Two upright plates reach forward from a harrow's boom to the tractor's lower links. Their inner faces are 614 mm apart, and they are 90 mm high and 12 mm thick. Sloping hitch legs bolted outside them push them apart with about 3.8 kN each. Design the piece that ties the plates together and keeps them square.

Measure from the boom's front face. The leg bolts are at 313 mm, with 7/8 in heads on the inside that need a socket. Stay behind 280 mm so that the socket fits. The piece will be welded to both plates. Mud, dung and rain reach it from all sides, and it is never cleaned. The run is 400 a year.

As a tie this piece has little to do: 3.8 kN over 954 mm² is 4 MPa. Keeping the plates square matters more, and that wants depth and a long weld at each end.

A steel angle in S235, 90 × 75 × 6 mm, gives both. Rolled angle isn't stocked in that size, so this one is folded from 6 mm sheet. Its 90 mm leg stands the full height of the plates, and its 75 mm leg lies fore and aft, so the welds run in two directions. A closed tube would be stiffer in twist but would need drains. The angle is open behind and below, so dirt falls out and paint reaches every face.

It needs only a rectangular blank and one fold, with an inside radius of 10 mm. The blank is 614 mm long, the distance between the plates, and about 153 mm wide. The program draws the corner sharp; with the fold's radius the section is about 920 mm², and the pull still makes only 4 MPa.

CAD program (CadQuery, mm):

```python
"""Cross member. The origin is on its outer corner, midway between the plates; x points back, y down and z across.

In place, that corner lies level with the plates' top edges, 275 mm ahead of the boom's front face.
"""

import cadquery as cq

PLATE_T = 12
PIN_SPAN = 683
PIN_COLLAR_T = 10.5
PAD_Y = PIN_SPAN / 2 - PIN_COLLAR_T - PLATE_T / 2  # middle of the hitch legs' feet, outside the plates
FORWARD_Y = PAD_Y - PLATE_T
FORWARD_H = 90
CROSS_W = 75
CROSS_L = 2 * FORWARD_Y - PLATE_T
CROSS_T = 6  # an angle, open behind and below

angle = (
    cq.Workplane("XY")
    .polyline([
        (0, 0),
        (CROSS_W, 0),
        (CROSS_W, CROSS_T),
        (CROSS_T, CROSS_T),
        (CROSS_T, FORWARD_H),
        (0, FORWARD_H),
    ])
    .close()
    .extrude(CROSS_L / 2, both=True)
)

result = angle
```
